This is the outward-facing half of the cover on a reception robot's left forearm. An inner half closes against it.

Datum: the middle of the elbow axis; x outward along it, y rearward, z up along the hanging forearm.

- Halves meet at x = 0.
- Metal link inside: outer face at x 25, with a 9 mm hole at y 0, z -77.
- Wrist carrier: cheek face at x 23.5, with a 9 mm hole at y 22, z -160. One M4 x 55 screw comes through it from the inner half and must find its thread in this part.
- Elbow bearing's screw head: 8.5 mm across, on the axis, out to x 37.
- Soft pad in front of the elbow: 48 mm radius about the y axis, from y -23 forward, widening by 3 degrees.
- The hand's root, 55 mm across, turns in the cuff at z -212.
- Handshakes of 30 N. Glossy white, unpainted; tools open straight. 400 a year.

One screw has to hold this half, so the metal link and the nylon carrier inside must do the locating. I mould the shell in white ABS, 2.5 mm thick, in a polished tool that opens along x.

Two hollow pegs, 8.7 mm across, reach 3 mm into the 9 mm holes of link and carrier. They fix the shell lengthwise and keep it from turning. Crossed ribs, 15 mm wide, stand round each peg, on the carrier's face and 0.1 mm off the link's, so a squeeze in a handshake goes into the frame. The lower peg also holds the brass M4 insert for the long screw.

Where the pegs meet the 2.5 mm skin their walls are about 2.2 mm thick, against the 1.5 mm that a glossy face allows, so on a plain skin each would leave a sink mark outside. A groove 0.8 mm deep and 2 mm wide therefore runs in the skin's inner face round each peg's foot, crossed only by the ribs, and each peg's hole runs on 0.8 mm into the skin. The thickest lump there is then about 2.6 mm across instead of 3.1 mm; a 1.5 mm rib on plain skin makes 2.7 mm.

A 13 mm hole at the elbow clears the bearing's screw. The cuff has a 58 mm opening, which leaves the 55 mm hand root free to turn. In front of the elbow, the wall is cut back to the pad's radius, so the hard edge stays away from the bent upper arm.

CAD program (build123d, mm):

```python
"""Left forearm outer."""

import math
from bisect import bisect
from functools import cache
from itertools import accumulate
from build123d import *

LONG_FORK = 50
FOREARM = 212  # elbow to cuff
WALL = 2.5
DRAFT = 0.7
SEAM = 0.4  # gap between two shells
BOND = 0.1  # glue line
FAR = 400
FOREARM_ROWS = [(-FOREARM - 1, -33, 33, -38, 39, 2.3, 0), (-185, -42, 42, -46, 48, 2.3, 0), (-145, -47, 47, -51, 52, 2.2, 0), (-100, -47, 47, -52, 51, (2.2, 2), 0), (-60, -43, 43, -52, 47, (2.3, 1.9), 0),
                (-30, -40, 40, -50, 44, (2.3, 2), 0), (0, -38, 38, -46, 43, 2.3, 0), (28, -37, 37, -42, 42, 2.4, 0)]
ELBOW_PAD = (37, 48)
PAD_DRAFT = 3
ELBOW_EAR = 23
CUFF_HOLE = 58
SHEET = 3  # thickness of the elbow fork's sheet
SERVO_T = 46
SERVO_HORN = 28
LINK_T = 2
LINK_LEG = 70
LINK_PEG = 27
LINK_PEG_D = 9
FOREARM_SCREW = (22, -160)
CLEAR = {2.5: 2.9, 2.9: 3.2, 3: 3.4, 3.5: 3.9, 4: 4.5, 5: 5.5, 6: 6.6}  # clearance holes
CLEAR_WIDE = 5  # for M4 in large mouldings
FLOOR, BOSS_WALL, RIB = 3, 2, 1.2  # plastic under a shell screw's head; wall of bosses and towers; a rib at its tip
INSERT = (5, 8)
PEG_RELIEF = (0.8, 2)  # at a peg's foot: depth into the skin, width of the groove round it
X, Y, Z = Vector(1, 0, 0), Vector(0, 1, 0), Vector(0, 0, 1)
UPRIGHT = Plane((0, 0, 0), x_dir=Z, z_dir=Y)  # rows rise along z


def section(x, y0, y1, z0, z1, n, mid):
    """The closed outline across X at x: y0 to y1 wide at mid, z0 to z1 high. n (above, below): 2 is an ellipse, 3 is full."""
    y, half, points = (y0 + y1) / 2, (y1 - y0) / 2, []
    for way, high, power in ((1, z1 - mid, n[0]), (-1, z0 - mid, n[1])):
        turns = [k * math.pi / 400 for k in range(401)]
        fine = [Vector(x, y + way * half * math.copysign(abs(math.cos(t)) ** (2 / power), math.cos(t)), mid + high * abs(math.sin(t)) ** (2 / power)) for t in turns]
        run = [0, *accumulate((b - a).length for a, b in zip(fine, fine[1:]))]
        spots = [(bisect(run, s := run[-1] * k / 12) - 1, s) for k in range(12)]
        points += [fine[i] + (fine[i + 1] - fine[i]) * ((s - run[i]) / (run[i + 1] - run[i])) for i, s in spots]
    ends = [(points[k + 1] - points[k - 1]) / 2 for k in (6, 5)]  # it closes square, so that both sides are alike
    return Wire([Edge.make_spline(points[6:] + points[:6], ends, periodic=True, parameters=list(range(25)), scale=False)])


def rounded(s, depth, how):
    """Rows that close the end s over depth, as a "dome" or as a barrel about "y"."""
    x, y0, y1, z0, z1, n, mid = s
    y, out = (y0 + y1) / 2, []
    for f in (0.2, 0.3, 0.4, 0.5, 0.6, 0.7, 0.8, 0.87, 0.93, 0.97, 0.99, 1):
        fy = f if how == "dome" else 1
        out.append((x + depth * (1 - math.sqrt(1 - f * f)), y + (y0 - y) * fy, y + (y1 - y) * fy, mid + (z0 - mid) * f, mid + (z1 - mid) * f, n, mid))
    return out


def even(rows):
    """Rows at even steps, on curves that pass through the given ones and never overshoot them."""
    flat = [(*r[:5], *(r[5] if isinstance(r[5], tuple) else (r[5], r[5])), r[6]) for r in rows]
    steps = [math.hypot(b[0] - a[0], max(abs(v - u) for u, v in zip(a[1:5], b[1:5]))) for a, b in zip(flat, flat[1:])]
    rates = [[(v - u) / h for u, v in zip(a, b)] for a, b, h in zip(flat, flat[1:], steps)]
    slopes = [rates[0], *([2 * p * q / (p + q) if p * q > 0 else 0 for p, q in zip(a, b)] for a, b in zip(rates, rates[1:])), rates[-1]]
    out, count = [], min(2 * len(rows) - 1, 29)
    for i in range(count):
        s, k = i * sum(steps) / (count - 1), 0
        while k < len(steps) - 1 and s > steps[k]:
            s, k = s - steps[k], k + 1
        t, h = s / steps[k], steps[k]
        r = [(1 + 2 * t) * (1 - t) ** 2 * a + t * (1 - t) ** 2 * h * p + t * t * (3 - 2 * t) * b + t * t * (t - 1) * h * q for a, b, p, q in zip(flat[k], flat[k + 1], slopes[k], slopes[k + 1])]
        out.append((*r[:5], (r[5], r[6]), r[7]))
    return out


@cache
def lofted(rows, wall, start, end, past):
    near = [(rows[max(k - 1, 0)], rows[min(k + 1, len(rows) - 1)]) for k in range(len(rows))]
    rows = [(r[0], *(r[i] + wall * math.hypot(1, (b[i] - a[i]) / (b[0] - a[0])) * (1 if i % 2 else -1) for i in range(1, 5)), *r[5:]) for r, (a, b) in zip(rows, near)]
    for way, how, beyond in ((1, start, past[0]), (-1, end, past[1])):
        first, rest = (rows[0], rows[1:]) if way > 0 else (rows[-1], rows[-2::-1])
        first = (first[0] + way * (wall if how else -beyond * bool(wall)), *first[1:])
        rows = ((rounded(first, way * (how[0] - wall), how[1]) if how else [first]) + rest)[::way]
    return Solid.make_loft([section(*r) for r in even(rows)])


def body(rows, wall=0, start=None, end=None, past=(0.3, 0.3), at=UPRIGHT):
    """A smooth solid through rows. With wall, the same so much under its skin: it runs past each open end, or stops short of it if past is negative."""
    return lofted(tuple(rows), wall, start, end, past).moved(at.location)


def lean(depth, draft=DRAFT):
    return abs(depth) * math.tan(math.radians(draft))


def grown(runs, by):
    """The same closed outline, so much larger all round."""
    points = [Vector(p) for run in runs for p in run]
    sides = list(zip(points, points[1:] + points[:1]))
    turn = math.copysign(1, sum(a.cross(b).Z for a, b in sides))
    outs = [(b - a).normalized().cross(Z) * turn for a, b in sides]
    moved = iter(p + (m + n) * (by / (1 + m.dot(n))) for p, m, n in zip(points, outs[-1:] + outs, outs))
    return [[next(moved) for _ in run] for run in runs]


def swept(plane, outline, reach, draft, full):
    """outline(by, height) drawn along the plane's normal. With draft it is true at the height full, and narrows away from there."""
    if not draft:
        return Solid.extrude(Face(outline(0, reach[0])), Z * (reach[1] - reach[0])).moved(plane.location)
    heights = sorted({*reach, min(max(full, min(reach)), max(reach))})
    return Solid.make_loft([outline(-lean(height - full, draft), height) for height in heights], ruled=True).moved(plane.location)


def prism(plane, *runs, reach=(-FAR, FAR), draft=0, full=0, grow=0):
    """A bar through an outline on plane. Each run is a corner, or a list of points on a smooth curve; straight lines join them."""
    def outline(by, height):
        edges, lines = [], [[p + Z * height for p in run] for run in grown([run if isinstance(run, list) else [run] for run in runs], grow + by)]
        for run, following in zip(lines, lines[1:] + lines[:1]):
            edges += [Edge.make_spline(run)] if len(run) > 1 else []
            edges += [Edge.make_line(run[-1], following[0])]
        return Wire(edges)
    return swept(plane, outline, reach, draft, full)


def block(x=(-FAR, FAR), y=(-FAR, FAR), z=(-FAR, 3 * FAR)):
    return Solid.make_box(*(abs(b - a) for a, b in (x, y, z)), Plane((min(x), min(y), min(z))))


def rods(way, d, start, end, spots):
    """Round bars along X, Y or Z from start to end, through spots given by the other two coordinates."""
    k = [X, Y, Z].index(way)
    return [Solid.make_cylinder(d / 2, abs(end - start), Plane((*spot[:k], min(start, end), *spot[k:]), z_dir=way)) for spot in spots]


def pins(way, d, start, end, spots, draft=DRAFT):
    """The same with draft: d across at start, wider toward end."""
    k, length = [X, Y, Z].index(way), end - start
    return [Solid.make_cone(d / 2, d / 2 + lean(length, draft), abs(length), Plane((*spot[:k], start, *spot[k:]), z_dir=way * math.copysign(1, length))) for spot in spots]


def fin(way, start, end, first, second, draft=DRAFT):
    """A rib along X, Y or Z: between these limits of the other two coordinates at start, thicker toward end."""
    plane, sign = ((Plane.YZ, 1), (Plane.XZ, -1), (Plane.XY, 1))[[X, Y, Z].index(way)]
    return prism(plane, *[(first[i], second[j]) for i, j in ((0, 0), (1, 0), (1, 1), (0, 1))], reach=(sign * start, sign * end), draft=-draft, full=sign * start)


def about(middle, wide):
    return middle - wide / 2, middle + wide / 2


def rooted(features, wall):
    """Bosses and ribs, which end inside the shell's wall."""
    with BuildPart(mode=Mode.PRIVATE) as roots:
        add(features)
        add(wall, mode=Mode.INTERSECT)
    return roots.part


def cored(way, d, face, straight, end, spots, room):
    """The holes of bosses: d across as far as a screw or insert grips, then with draft down to the wall."""
    step = face + math.copysign(straight, end - face)
    return [(hole + deep) & room for hole, deep in zip(rods(way, d, face, step, spots), pins(way, d, step, end, spots, -0.5))]


def rounded_outline(corners, plane=Plane.XY):
    """A sketch through corners (x, y, radius)."""
    with BuildSketch(plane) as sketch:
        with BuildLine():
            Polyline([c[:2] for c in corners], close=True)
        make_face()
        for x, y, r in corners:
            if r:
                fillet(sketch.vertices().sort_by_distance((x, y, 0))[0], r)
    return sketch.sketch


def gussets(way, face, end, spot, wide=15):
    """Two crossed ribs round a pillar, which bear on a link."""
    u, v = spot
    return [fin(way, face, end, about(u, a), about(v, b)) for a, b in ((wide, RIB), (RIB, wide))]


def forearm_outline():
    """The forearm from the side, with draft: an ear round the elbow, its mouth in front of that, and the cuff."""
    corners = [(-ELBOW_EAR, -17, 10), (-ELBOW_EAR, ELBOW_EAR, ELBOW_EAR - 1), (ELBOW_EAR, ELBOW_EAR, ELBOW_EAR - 1), (ELBOW_EAR, -8, 6), (60, -8, 0), (60, -FOREARM, 0), (-60, -FOREARM, 0), (-60, -54, 0)]
    def outline(by, height):
        points = [p for p, in grown([[c[:2]] for c in corners], by)]
        return rounded_outline([(p.X, p.Y, c[2] and c[2] + by) for p, c in zip(points, corners)]).wire().moved(Pos(0, 0, height))
    return swept(Plane.YZ, outline, (-60, 60), DRAFT, 0)


def pad_cone(r, start, draft=PAD_DRAFT):
    """Round the upper arm as it lies when fully bent: from start before the elbow forward, widening by the mould's draft."""
    return Solid.make_cone(r, r + 60 * math.tan(math.radians(draft)), 60, Plane((0, -start, 0), x_dir=Z, z_dir=-Y))


def forearm_room(wall):
    return body(FOREARM_ROWS, wall) & prism(Plane.YZ, (-FAR, -FOREARM), (FAR, -FOREARM), (FAR, FAR), (-FAR, FAR), reach=(-60, 60), draft=DRAFT, grow=-wall)


def cuff_hole():
    return rods(Z, CUFF_HOLE, -FAR, -FOREARM + 4, [(0, 0)])[0]


@cache
def forearm_shell():
    with BuildPart() as arm:
        add(body(FOREARM_ROWS))
        add(forearm_outline(), mode=Mode.INTERSECT)
        add(forearm_room(WALL), mode=Mode.SUBTRACT)
        add([pad_cone(ELBOW_PAD[1], ELBOW_EAR + BOND), cuff_hole()], mode=Mode.SUBTRACT)
    return arm.part


FOREARM_PEG, CARRIER_FACE = (0, -LONG_FORK - LINK_PEG), SERVO_T / 2 + lean(LINK_LEG + LONG_FORK + FOREARM_SCREW[1])


@cache
def forearm_half(way):
    """A peg of each half enters the link. One long screw goes from the inner half through the wrist's carrier into a boss of the outer one."""
    leg, cheek, far, tip = SERVO_T / 2 + LINK_T, SERVO_HORN + SHEET, way * 60, LINK_PEG_D - 0.3
    deep, wide = PEG_RELIEF
    room = body(FOREARM_ROWS, WALL - deep * (way > 0))
    features = [*pins(X, tip, way * (leg - 3), far, [FOREARM_PEG]), *gussets(X, way * (leg + BOND), far, FOREARM_PEG)]
    if way > 0:
        features += [*pins(X, tip, CARRIER_FACE - 3, far, [FOREARM_SCREW]), *gussets(X, CARRIER_FACE, far, FOREARM_SCREW)]
    else:
        features += pins(X, 7.4 + 2 * BOSS_WALL, -CARRIER_FACE, far, [FOREARM_SCREW]) + pins(X, 6.4 + 3, -cheek, far, [(0, 0)])
    with BuildPart() as half:
        add(forearm_shell())
        add(block(x=(way * SEAM / 2, way * FAR)), mode=Mode.INTERSECT)
        if way > 0:  # each peg stands in a shallow well, so that the glossy skin doesn't sink over it
            add([well & room for well in pins(X, tip + 2 * wide, far, leg, [FOREARM_PEG, FOREARM_SCREW])], mode=Mode.SUBTRACT)
        add(rooted(features, body(FOREARM_ROWS, WALL / 2)))
        add(cored(X, INSERT[0], way * (leg - 3), 3, far, [FOREARM_PEG], room), mode=Mode.SUBTRACT)
        if way > 0:
            add(cored(X, INSERT[0], CARRIER_FACE - 3, 10, far, [FOREARM_SCREW], room) + pins(X, 13, SERVO_HORN, far, [(0, 0)]), mode=Mode.SUBTRACT)  # the idler's screw shows at the elbow
        else:
            add(rods(X, CLEAR_WIDE, 0, far, [FOREARM_SCREW]) + pins(X, 7.4, -CARRIER_FACE - FLOOR, far, [FOREARM_SCREW]), mode=Mode.SUBTRACT)
            add(rods(X, CLEAR[3], 0, far, [(0, 0)]) + pins(X, 6.4, -cheek - FLOOR, far, [(0, 0)]), mode=Mode.SUBTRACT)
    return half.part


result = forearm_half(1)
```
